- Job: pushes twelve disposable tips off a pipette's cones in one 10 mm stroke.
- Datum: the cones' ends; heights upward.
- Cones: pitch 9 mm, at most 5.5 mm across up to 14.3 mm and 6 mm from 15 mm. A rubber ring at 3.25 to 4.55 mm grips the tip.
- Tips: collars 6.4 to 7.4 mm outside, tops at 7 mm. They must not all let go at once, as the thumb's force is limited.
- Drive: two plates, from 5.4 to 6.9 mm in front of and behind the row, each with forks at 36 mm either side of the middle. The forks push down at 20.0 mm. Their hooks, 1.46 mm apart, catch at 16.1 to 16.45 mm and lift the piece again.
- Above: a housing, 120.4 x 18 mm, with its underside at 23.3 mm. It ends the return.
- Force: 50 N at worst. Steam at 121 °C.
- Yearly need: 5,000.

I make it a shallow tray in glass-filled PP, as its side walls give stiffness at little weight. With 50 N on the middle tips and forks at 36 mm, the moment is 25 × 31.5 = 790 N mm. The two 1.4 x 10.3 mm walls alone take that at about 16 MPa.

The underside is stepped: 2, 1.8, 1.2, 1, 0.2 and 0 mm deep from the middle pair outward. The pairs are met in turn, which spreads the force. At rest the outer face is at 12.5 mm; after 10 mm it is at 2.5 mm, below the rubber rings.

The holes are 5.9 mm across. They clear the cones by 0.2 mm a side and still catch the smallest collar by about as much.

Two cross ribs, 1.4 mm thick, have barbs for the forks' hooks. Windows in the floor let the mould form the barbs without slides. Two taller ribs, 18 mm from the middle, meet the housing on the return.

The model, in build123d:

```python
"""Stripper. Heights count from the underside at the outer pair, which rests 12.5 mm above the cones' ends."""

from math import radians, tan
from build123d import *

WALL, DRAFT, PLAY = 1.5, 0.6, 0.1  # moulded wall, draft in degrees, clearance a side
LEAN = tan(radians(DRAFT))
CHANNELS, PITCH = 12, 9  # pitch 9 of 96-well plates and tip racks
BARB = 0.4
HOUSING_Z = 23.3
HOUSING_HALF = 60.2
HOUSING_T = 9
HOUSING_END_R = 5
STRIPPER_Z, STRIPPER_H, STRIPPER_FOOT, STRIPPER_HOLE, TRAY_WALL = 12.5, 10.3, (112.6, 17.2), 5.9, 1.4  # holes under the 6.4 collar of a tip 200, and wall
STEPS, STEP_HALF = (2, 1.8, 1.2, 1, 0.2), 4.8  # each pair of tips is met in turn
LEG_X = 4 * PITCH
CROSS_T = 1.4
CROSS_H = 7.5
CATCH_H = 4.1
YOKE_Y = 5.4
YOKE_T = 1.5


def stripper_body(inset=0.0):
    with BuildPart() as part:
        for h, (length, width) in ((0, STRIPPER_FOOT), (STRIPPER_H, (2 * HOUSING_HALF, 2 * HOUSING_T))):
            with BuildSketch(Plane.XY.offset(h)):
                RectangleRounded(length - 2 * inset, width - 2 * inset, HOUSING_END_R - inset)
        loft()
    return part.part


t, inner, outer = CROSS_T / 2, YOKE_Y - PLAY, YOKE_Y + YOKE_T
with BuildPart() as room:
    add(stripper_body(TRAY_WALL))
    split(bisect_by=Plane.XY.offset(WALL))
    with BuildSketch(Plane.XY.offset(WALL)), Locations((-LEG_X, 0), (LEG_X, 0)):  # cross ribs for the yokes' forks
        Rectangle(CROSS_T, 2 * HOUSING_T)
    extrude(amount=CROSS_H - WALL, taper=DRAFT, mode=Mode.SUBTRACT)
with BuildPart() as part:
    add(stripper_body())
    add(room.part, mode=Mode.SUBTRACT)
    with BuildSketch(Plane.XZ.offset(inner + PLAY), Plane.XZ.offset(-outer)), Locations((-LEG_X, 0), (LEG_X, 0)):
        barb = [(t + BARB, CATCH_H), (t + BARB, CATCH_H + 0.4), (t - 0.1, CATCH_H + 2)]
        Polygon(*barb, *((-x, h) for x, h in barb[::-1]), align=None)
    extrude(amount=YOKE_T)
    with BuildSketch(), Locations((-LEG_X, 0), (LEG_X, 0)), GridLocations(CROSS_T + 1.1, 2 * YOKE_Y + YOKE_T, 2, 2):
        Rectangle(1.1, YOKE_T + 2 * PLAY)  # windows under the barbs
    extrude(amount=WALL, mode=Mode.SUBTRACT)
    for x, low, top in ((LEG_X, CROSS_H, STRIPPER_H), (2 * PITCH, WALL, HOUSING_Z - STRIPPER_Z)):
        with BuildSketch(Plane.XY.offset(low)), Locations((-x, 0), (x, 0)):  # the middle pair stops against the housing
            Rectangle(CROSS_T - 2 * (low - WALL) * LEAN, 2 * inner)
        extrude(amount=top - low, taper=DRAFT)
    for k, step in enumerate(STEPS):
        with BuildSketch():
            RectangleRounded(2 * (k + 1) * PITCH, 2 * STEP_HALF, 1)
        extrude(amount=-step)
    with BuildSketch(Plane.XY.offset(-STEPS[0])), GridLocations(PITCH, 0, CHANNELS, 1):
        Circle(STRIPPER_HOLE / 2)
    extrude(amount=STEPS[0] + WALL, taper=-DRAFT, mode=Mode.SUBTRACT)

result = part.part
```
